A folding cloth skirt closes the gap under a robot's lifting plate. Its lower flange, 1 mm thick, lies on a steel ring and must be held down all round. Positions are from the skirt's centre, x across and y lengthwise.

- Press the flange on the ring, using the ring's M3 threads at x = ±232, y = ±110 and ±210, and at x = ±190, y = ±256.
- Let four M4 screws pass at x = ±70, y = ±256, into posts under the ring.
- Fit inside the folds, which begin at x = ±238 and y = ±262.
- Leave the flange's inner edge, x = ±224 and y = ±248, uncovered by less than 1 mm.
- Hold against a pull of 50 N per metre.
- Stay within 10 mm above the flange, screw heads included, as the plate comes down.
- 400 a year.

Cloth tears at single screws, so the pull has to be spread by a continuous frame. I laser-cut it in one piece from 2 mm DC01 and powder-coat it. One piece also keeps the corners pressed, where separate strips would leave gaps.

The outside is 475 × 523 mm, half a millimetre or more inside the folds. The opening is 449 × 497 mm, so the band is 13 mm wide and leaves only 0.5 mm of the flange's inner edge bare.

The longest stretch without a screw is 220 mm, along each side. At 50 N per metre a strip 13 × 2 mm bows about 0.3 mm there, which the cloth takes up. The M3 holes are 3.4 mm and the M4 holes 4.5 mm. With low button heads the clamp and its screws stand about 4 mm above the flange. The outer corners are rounded to 2 mm so that they do not cut the folds.

The model, in CadQuery:

```python
"""Skirt clamp. The origin is the robot's middle, so the skirt's centre lies at x = 0, y = -10; the underside is at z = 0."""

import cadquery as cq

SKIRT_X = 256
SKIRT_HALF_L = 280
SKIRT_Y = -10
CLAMP_W = 15
CLAMP_T = 2
CLAMP_X, CLAMP_Y = SKIRT_X - 24, SKIRT_HALF_L - 24
CLAMP_SIDE_HOLES, POST_X = (-210, -110, 110, 210), 70
CLAMP_END_X = 190
POSTS = [(sx * POST_X, SKIRT_Y + sy * CLAMP_Y) for sx in (1, -1) for sy in (1, -1)]
CLEAR = {3: 3.4, 4: 4.5, 5: 5.5, 6: 6.6, 8: 9}
SIDES = (1, -1)
CORNERS = [(sx, sy) for sx in SIDES for sy in SIDES]


def clamp_holes():
    sides = [(s * CLAMP_X, SKIRT_Y + y) for s in SIDES for y in CLAMP_SIDE_HOLES]
    return sides + [(sx * CLAMP_END_X, SKIRT_Y + sy * CLAMP_Y) for sx, sy in CORNERS]


opening = (
    cq.Workplane("XY", origin=(0, SKIRT_Y, 0))
    .rect(2 * CLAMP_X - CLAMP_W, 2 * CLAMP_Y - CLAMP_W)
    .extrude(CLAMP_T)
    .edges("|Z")
    .fillet(4)
)

clamp = (
    cq.Workplane("XY", origin=(0, SKIRT_Y, 0))
    .rect(2 * CLAMP_X + CLAMP_W - 4, 2 * CLAMP_Y + CLAMP_W - 4)
    .extrude(CLAMP_T)
    .edges("|Z")
    .fillet(2)
    .cut(opening)
)

holes = (
    cq.Workplane("XY")
    .pushPoints(clamp_holes())
    .circle(CLEAR[3] / 2)
    .extrude(CLAMP_T)
    .pushPoints(POSTS)
    .circle(CLEAR[4] / 2)
    .extrude(CLAMP_T)
)

result = clamp.cut(holes)
```
